Two cable receptacles sit side by side on top of a servo motor and face its shaft end. Design the box that holds them and covers their wiring.

Origin: middle of the underside; x rearward, y across, z up; mm.

- Housing below: 47.3 × 57.2, which you may not overhang. Two tapped 4-40 holes at (0, ±25). A gasket 2 wide surrounds an opening of 34.5 × 41 centred at x 3.1.
- Receptacles: flanges 28.5 square at y ±14.3, 4-40 screws on a 23 square. Tails are 20.9 in diameter and reach 10.5 behind the flange with their solder cups.
- Inside: plugs stand up to z 21.8, and their leads need 8.4 above that.
- Height limit: 40.

Dust must stay out, and the box must conduct to earth. Cable pull is by hand. 1,000 a year.

The leads reach z 21.8 + 8.4 = 30.2 mm, so the room is 30.4 mm deep. With a 3.3 mm roof the block is 33.7 mm high.

It is milled from 6061, because 1,000 a year doesn't pay for a casting tool. The room matches the gasket's opening, 34.5 × 41 mm, with R4.5 corners for a cutter that reaches its full depth.

The front wall is 9.5 mm thick. The receptacle screws' holes are drilled 7.6 mm deep and stay blind, so no thread leads dust past the seals. The ports are 21.3 mm in diameter, centred at z 17.3. They are bored 14 mm deep, because they overlap the side walls, and the tails and cups need room there too.

The 8.1 mm side walls take the two long screws. Counterbores 7.6 mm deep sink the heads below the top.

The model, in CadQuery:

```python
"""Connector block. Built as it stands, about the middle of its underside."""

import math
import cadquery as cq

EDGE_BREAK = 0.3
UNC4 = (2.84, 0.635, 2.25)
UNC4_CLEAR, UNC4_COUNTERBORE = 3.2, 4.9
SHORT_THREAD, SHORT_DRILL = 6.5, 7.6
DRILL_POINT = 118
FRAME = 57.2
HALF = FRAME / 2
HOUSING_L, CASE_CHAMFER = 47.3, 0.75
POCKET_CORNER = 4.5
BLOCK_H, BLOCK_SCREW_SPAN = 33.7, 50
BLOCK_FRONT_WALL, BLOCK_WALL, BLOCK_ROOM_W, BLOCK_SCREW_SINK = 9.5, 3.3, 41, 7.6
PORT_UP = 17.3
PORT_D, PORT_DEPTH = 21.3, 14
BLOCK_ROOM_L = HOUSING_L - BLOCK_FRONT_WALL - BLOCK_WALL
BLOCK_ROOM_X = (BLOCK_FRONT_WALL - BLOCK_WALL) / 2
SHELL_HOLES = 23
BASE = (True, True, False)


def square(side):
    return [(sx * side / 2, sy * side / 2) for sx, sy in ((1, 1), (-1, 1), (-1, -1), (1, -1))]


BLOCK_SCREWS = [(0, side * BLOCK_SCREW_SPAN / 2) for side in (-1, 1)]
PORTS = (-HALF / 2, HALF / 2)
SHELL_SCREWS = [(port + y, PORT_UP + z) for port in PORTS for y, z in square(SHELL_HOLES)]


def tapped_hole(thread, thread_depth, drill_depth):
    """The room of a blind tapped hole, from z = 0 down."""
    d, _, drill = thread
    point = drill / 2 / math.tan(math.radians(DRILL_POINT / 2))
    corners = [(0, 0), (d, 0), (d, -thread_depth), (drill, -thread_depth), (drill, -drill_depth), (0, -drill_depth - point)]
    return (
        cq.Workplane("XZ")
        .polyline([(diameter / 2, z) for diameter, z in corners])
        .close()
        .revolve(360, (0, 0), (0, 1))
        .val()
    )


tapped = tapped_hole(UNC4, SHORT_THREAD, SHORT_DRILL)  # blind, so that none leads past the gaskets
front = cq.Workplane(cq.Plane(origin=(-HOUSING_L / 2, 0, 0), xDir=(0, -1, 0), normal=(-1, 0, 0)))
top = cq.Workplane("XY", origin=(0, 0, BLOCK_H))

room = (
    cq.Workplane("XY")
    .box(BLOCK_ROOM_L, BLOCK_ROOM_W, BLOCK_H - BLOCK_WALL, centered=BASE)
    .edges("|Z")
    .fillet(POCKET_CORNER)
    .translate((BLOCK_ROOM_X, 0, 0))
)

block = (
    cq.Workplane("XY")
    .box(HOUSING_L, FRAME, BLOCK_H, centered=BASE)
    .edges("|X")
    .chamfer(CASE_CHAMFER)
    .cut(room)
)

# MIL-DTL-26482 shell 14 cut-outs
block = (
    block.copyWorkplane(front)
    .pushPoints([(y, PORT_UP) for y in PORTS])
    .cskHole(PORT_D, PORT_D + 2 * EDGE_BREAK, 90, depth=PORT_DEPTH)
    .pushPoints(SHELL_SCREWS)
    .cutEach(lambda loc: tapped.moved(loc), useLocalCoords=True)
)

block = (
    block.copyWorkplane(top)
    .pushPoints(BLOCK_SCREWS)
    .cboreHole(UNC4_CLEAR, UNC4_COUNTERBORE, BLOCK_SCREW_SINK)
)

result = block
```
